Loose wires must not reach the chain inside a robot's hull. Cover its rear part on the right side; another guard covers the front. Ten a year, inside the dry hull.

Distances are in mm: x from the middle toward the right, y rearward, z up.

- Hull wall: x 74
- Chain line: x 64. Rear sprocket's axis (y -179.3, z 133) adjusts from -2 to +7 in y; the chain sweeps radius 27 there and climbs to (-324,200)
- Sprocket hub: diameter 34; the shaft ends at x 40
- Floor plate: z 85, M3 threads at x 45.5, y -215 and -233
- Front guard: begins at y -255.4; M3 threads at x 45.5, y -260.4 and -268.4, upper face z 190

The guard must lift out past a wired motor driver (3 high foot to x 35, body to x 26, y -244 to -180) and control board (edge at x 50 from y -145 rearward, screw heads up to z 97.6), and through a hatch edge at x 64. The fitter has to feel the chain's slack and oil it in place.

The wall already closes one side of the chain, so the guard is a hood that is open toward the wall and below. Its shape is hollow in two directions and only ten are needed, so it is sintered in PA12 with 2 mm walls, or 1.5 mm over the shaft's end.

Inside, it follows the chain at radius 34 about the middle of the sprocket's travel. The chain sweeps at most 31.5 there, which leaves 2.5 mm. A narrower channel bulges inward over the hub and clears the shaft's end by 1.5 mm.

Removal sets the outside. The rim ends 1 mm short of the wall, at x 73. Lifted 15 mm, the guard clears the driver's foot, and the control board's screws by 2.4 mm; moved 10 mm inward, its rim is at x 63 and passes the hatch, while the channel stops 1 mm from the driver's body.

A ribbed foot takes two screws into the floor plate, and a lug at z 190 takes two into the front guard. Nine slots across the chain, over its upper run, let in a 1.2 mm oiling needle, or a rod as thin to feel the slack. An open window of 10 × 30 mm would take a thicker oiler, but it would also let in loose wires: the hull's leads are 2 to 6 mm thick, and the chain runs about 5 mm below the opening. Each slot is therefore 1.5 × 10 mm, which is 0.5 mm too narrow for the thinnest lead, with 2 mm bars between them.

CAD program (CadQuery, mm):

```python
"""Right chain guard. Here x runs toward the left, so the guard lies at minus the brief's x; y and z are the brief's."""

import math
import cadquery as cq

ENDS = (-1, 1)  # front, rear
CLEARANCE = {3: 3.4, 4: 4.5, 5: 5.5, 6: 6.6, 8: 9.0}
AXLE_Z = 200
DRIVE_Y = -324
HULL_X = 80
WALL_T = 6
INSIDE_X = HULL_X - WALL_T
DECK_Z = 243
FLOOR_Z = 70
CHAIN_X = 64
CHAIN_CENTRES = 159.5
MOTOR_Z = 133
CHAIN_SLOPE = math.asin((MOTOR_Z - AXLE_Z) / CHAIN_CENTRES)
MOTOR_Y = DRIVE_Y + CHAIN_CENTRES * math.cos(CHAIN_SLOPE)
CASE_X, CASE_WALL, CASE_R, CASE_CUP_X, CASE_CUP_R = 51, 2, 34, 37, 25
CASE_RIM = INSIDE_X - 1 - CASE_X
CASE_SPLIT = -255
CASE_PLAY = 0.4
CASE_SLOT, CASE_SLOT_Y = (10, 1.5), [-235 + k * 3.5 for k in range(-4, 5)]  # over the middle of the upper run, to feel the slack and oil the chain; too narrow for the hull's leads
CASE_FOOT_Y, CASE_FOOT, CASE_LEG_H, CASE_SCREW_X = -224, (12, 38), 45, CASE_X - 5.5
CASE_LUG, CASE_LUG_Z, CASE_BOSS = (10, 31, 4), 190, (10, 18, 8)
CASE_SCREWS = [(CASE_SCREW_X, CASE_FOOT_Y + end * 9) for end in ENDS]
CASE_LUG_SCREWS = [(CASE_SCREW_X, CASE_SPLIT - CASE_PLAY - CASE_BOSS[1] / 2 + end * 4) for end in ENDS]
MOUNT_TRAVEL = (-2, 7)
MOUNT_MID = sum(MOUNT_TRAVEL) / 2
STANDOFF_H = 10
TRAY_T = 5
TRAY_TOP = FLOOR_Z + STANDOFF_H + TRAY_T
FOOT_T = 3
CASE_AXLES = [(DRIVE_Y, AXLE_Z), (MOTOR_Y + MOUNT_MID, MOTOR_Z)]


def case_outline(x, radius):
    """Along the chain's upper run from the split, round the motor's axle, and from there down to the floor plate."""
    (front_y, front_z), (rear_y, rear_z) = CASE_AXLES
    slope = math.atan2(rear_z - front_z, rear_y - front_y)
    split_z = front_z + radius / math.cos(slope) + (CASE_SPLIT - front_y) * math.tan(slope)
    middle = (slope + math.pi / 2) / 2
    return (
        cq.Workplane("YZ", origin=(x, 0, 0))
        .moveTo(CASE_SPLIT, TRAY_TOP)
        .lineTo(CASE_SPLIT, split_z)
        .lineTo(rear_y - radius * math.sin(slope), rear_z + radius * math.cos(slope))
        .threePointArc(
            (rear_y + radius * math.cos(middle), rear_z + radius * math.sin(middle)),
            (rear_y + radius, rear_z),
        )
        .lineTo(rear_y + radius, TRAY_TOP)
        .close()
    )


def cup_outline(x, radius):
    """Round the motor's axle, and straight down to the floor plate."""
    motor_y, motor_z = CASE_AXLES[1]
    return (
        cq.Workplane("YZ", origin=(x, 0, 0))
        .moveTo(motor_y - radius, TRAY_TOP)
        .lineTo(motor_y - radius, motor_z)
        .threePointArc((motor_y, motor_z + radius), (motor_y + radius, motor_z))
        .lineTo(motor_y + radius, TRAY_TOP)
        .close()
    )


def make_left_chain_guard():
    """A hood, open below, that shuts the chain and the motor's sprocket in against the hull's side. It stands on the floor plate."""
    inside, (foot_w, foot_l) = CASE_X + CASE_WALL, CASE_FOOT
    guard = case_outline(CASE_X, CASE_R + CASE_WALL).extrude(CASE_RIM)
    guard = guard.cut(case_outline(inside, CASE_R).extrude(CASE_RIM))

    # channel over the hub
    guard = guard.union(cup_outline(CASE_CUP_X, CASE_CUP_R).extrude(CASE_X - CASE_CUP_X))
    guard = guard.cut(
        cup_outline(CASE_CUP_X + CASE_WALL - 0.5, CASE_CUP_R - CASE_WALL).extrude(inside - CASE_CUP_X)
    )

    # slots
    guard = guard.cut(
        cq.Workplane("XY", origin=(0, 0, MOTOR_Z))
        .pushPoints([(CHAIN_X, y) for y in CASE_SLOT_Y])
        .slot2D(*CASE_SLOT)
        .extrude(DECK_Z)
    )

    guard = guard.union(
        cq.Workplane("XY", origin=(inside - foot_w / 2, CASE_FOOT_Y, TRAY_TOP))
        .box(foot_w, foot_l, FOOT_T, centered=(True, True, False))
    )

    # ribs
    for k in (-1, 0, 1):
        guard = guard.union(
            cq.Workplane("XZ", origin=(0, CASE_FOOT_Y + k * (foot_l - CASE_WALL) / 2, 0))
            .polyline([
                (inside - foot_w, TRAY_TOP + FOOT_T),
                (CASE_X, TRAY_TOP + FOOT_T),
                (CASE_X, TRAY_TOP + CASE_LEG_H),
                (CASE_X - 1, TRAY_TOP + CASE_LEG_H),
            ])
            .close()
            .extrude(CASE_WALL / 2, both=True)
        )

    # lug for the front guard
    guard = guard.union(
        cq.Workplane("XY", origin=(CASE_X - CASE_LUG[0], CASE_SPLIT - CASE_PLAY - CASE_BOSS[1], CASE_LUG_Z))
        .box(*CASE_LUG, centered=False)
    )

    for z, screws in ((TRAY_TOP, CASE_SCREWS), (CASE_LUG_Z, CASE_LUG_SCREWS)):
        guard = guard.cut(
            cq.Workplane("XY", origin=(0, 0, z))
            .pushPoints(screws)
            .circle(CLEARANCE[3] / 2)
            .extrude(CASE_LUG[2])
        )
    return guard


result = make_left_chain_guard().mirror("YZ")
```
